Two upright walls, left and right, form a robot's torso frame. From the waist axis, x rearward and z up:

- Waist pivot at (0, 0): 15.97 mm spigot, four M4 screws on a 28 mm circle.
- Shoulder housing at (6, 318): four M4 on 50 mm, shaft collar 26 mm, 20 × 42 mm bearing flush with this part's inner face.
- Belt motor's carrier, 91.4 mm below the shoulder along a line 13° forward on one side of the robot, 13° back on the other: 36 mm body, M4 at ±25 mm along the line and ±8 mm across, 3 mm of tensioning travel.
- Left only, waist gear bracket: pinion at (0, 60) in a 12 × 21 mm bearing flush with this part's inner face; 4 mm dowels at (0, 43.5) and (0, 96); M5 at (±15, 83).
- Cross bars, M5: (74.8, 330), (74.8, 110), (−48.8, 136).
- Top plate at z = 363: M3 at x = −42, 14, 68.
- Arm's cable harness, 12 mm thick, passes through at (11.4, 150).
- Covers at x = −56.8 and 82.8.
- Load: 38 N m about the waist.

Everything here lies in one plane, so the part is a flat plate: 6 mm 6061, laser cut. That thickness holds M4 threads, and M3 threads in the top edge.

Both plates carry the holes of both sides, so one drawing serves left and right. The two carrier openings are slots, 36.4 mm wide with 3 mm of travel, and a 4 mm web stays between them.

A laser doesn't hold the fits, so pilots and dowel seats are milled in one set-up. The lower dowel, next to the pinion, has a round 4.02 mm hole and sets the gear mesh. The upper one has a slot 1 mm longer and only stops rotation. The 16 mm hole at (0, 60) clears the bearing's inner ring, while the plate holds the outer one. The 36 mm hole at the shoulder does the same for the bearing there.

Four windows save weight, and the largest also lets the arm's harness through. Beside the largest, 38 N m puts about 330 N into each leg. At the front cross bar's hole 19 × 6 mm is left, which makes 2.9 MPa.

The model, in build123d:

```python
"""Torso plate. Flat, the waist axis at the origin, y upward; both plates carry the holes of both sides."""

import math
from build123d import *

X = Vector(1, 0, 0)
Y = Vector(0, 1, 0)
SIDES = {"left": -1, "right": 1}
SKIN = 1.2
CLEAR = {3: 3.4, 4: 4.5, 5: 5.5, 6: 6.6}
DOWEL_FREE = 4.02
DOWEL_SLOT = 1  # at the waist, the second dowel of each pair stands in a slot that is so much longer, along the line of the two
MODULE = 1
PINION_TEETH = 14
WHEEL_TEETH = 106
GEAR_C = MODULE * (PINION_TEETH + WHEEL_TEETH) / 2
TRUNNION_PILOT = 16
TRUNNION_PCD = 28
WORM_FEET = [(-15, 83), (15, 83)]
WORM_DOWELS = [(0, 43.5), (0, 96)]
FRONT, BACK, TOP = -58, 84, 363
PLATE_T = 6
BAR = 16
BAR_SPOTS = [(BACK - SKIN - BAR / 2, 330), (BACK - SKIN - BAR / 2, 110), (FRONT + SKIN + BAR / 2, 136)]
PLATE_WINDOWS = [(14, 153, 92, 74), (60, 264, 22, 88), (-37, 290, 22, 76), (46, 88, 28, 34)]  # x, z, width, height
BRIDGE_SCREWS = (-42, 14, 68)
SHOULDER = (6, 187, 318)
HOUSING_PCD = 50
BELT_C = 91.4
BELT_SLOT = 3
MOTOR_LEAN = {"left": -13, "right": 13}  # of each belt's run from the upright
CARRIER_D = 36
CARRIER_SCREWS = [(x, y) for x in (-25, 25) for y in (-8, 8)]


def spot(point, normal, x=None):
    """A place on a face, with z along its normal."""
    return Location(Plane(Vector(point), x_dir=x, z_dir=normal))


def ring_of(pcd, count=4, start=45):
    return [(pcd / 2 * math.cos(a), pcd / 2 * math.sin(a)) for a in (math.radians(start + 360 * k / count) for k in range(count))]


def holes(spots, d, depth):
    with Locations(*spots):
        Hole(d / 2, depth)


def outline(points, plane=Plane.XY, radius=0):
    """A closed sketch through points (x, y) or (x, y, corner radius)."""
    with BuildSketch(plane) as sketch:
        Polygon(*[p[:2] for p in points], align=None)
        for p in points:
            if r := (p[2] if len(p) > 2 else radius):
                fillet(sketch.vertices().sort_by_distance((*p[:2], 0))[0], r)
    return sketch.sketch


def dowel_seats(pairs, depth):
    """For each pair of dowels a hole that locates, and a slot that only keeps the piece from turning."""
    holes([hole for hole, _ in pairs], DOWEL_FREE, depth)
    with BuildSketch() as slots:
        for hole, slot in pairs:
            with Locations(slot):
                SlotCenterToCenter(DOWEL_SLOT, DOWEL_FREE, rotation=X.get_angle(Vector(slot) - Vector(hole)))
    extrude(slots.sketch, depth, mode=Mode.SUBTRACT)


def motor_at(side):
    """Axis of a shoulder pitch motor, as (x, z) in the torso."""
    a = math.radians(MOTOR_LEAN[side])
    return SHOULDER[0] + BELT_C * math.sin(a), SHOULDER[2] - BELT_C * math.cos(a)


def carrier_at(side, lift=0):
    """On a torso plate, flat, with x along the belt's run."""
    return Pos(*motor_at(side), lift) * Rot(0, 0, 90 + MOTOR_LEAN[side])


front, back, shoulder = FRONT + 1.5, BACK - 1.5, Pos(SHOULDER[0], SHOULDER[2])
with BuildPart() as plate:
    with BuildSketch():
        add(outline([(-22, -22, 20), (18, -22, 20), (back, 90, 20), (back, TOP, 2), (front, TOP, 2), (front, 64, 20)]))
        for x, z, width, height in PLATE_WINDOWS:
            with Locations((x, z)):
                RectangleRounded(width, height, 10, mode=Mode.SUBTRACT)
        with Locations(*map(carrier_at, SIDES)):  # the carriers slide in these to tension the belts
            SlotCenterToCenter(BELT_SLOT, CARRIER_D + 0.4, mode=Mode.SUBTRACT)
    extrude(amount=PLATE_T)
    holes([shoulder], 36, PLATE_T)
    holes([shoulder * Pos(*p) for p in ring_of(HOUSING_PCD)], CLEAR[4], PLATE_T)
    holes([(0, 0), (0, GEAR_C)], TRUNNION_PILOT, PLATE_T)
    holes(ring_of(TRUNNION_PCD), 4, PLATE_T)
    holes([carrier_at(side) * Pos(*p) for side in SIDES for p in CARRIER_SCREWS], 4, PLATE_T)
    holes(BAR_SPOTS + WORM_FEET, CLEAR[5], PLATE_T)
    dowel_seats([WORM_DOWELS], PLATE_T)
    holes([spot((x, TOP, PLATE_T / 2), Y) for x in BRIDGE_SCREWS], 3, 10)

result = plate.part
```
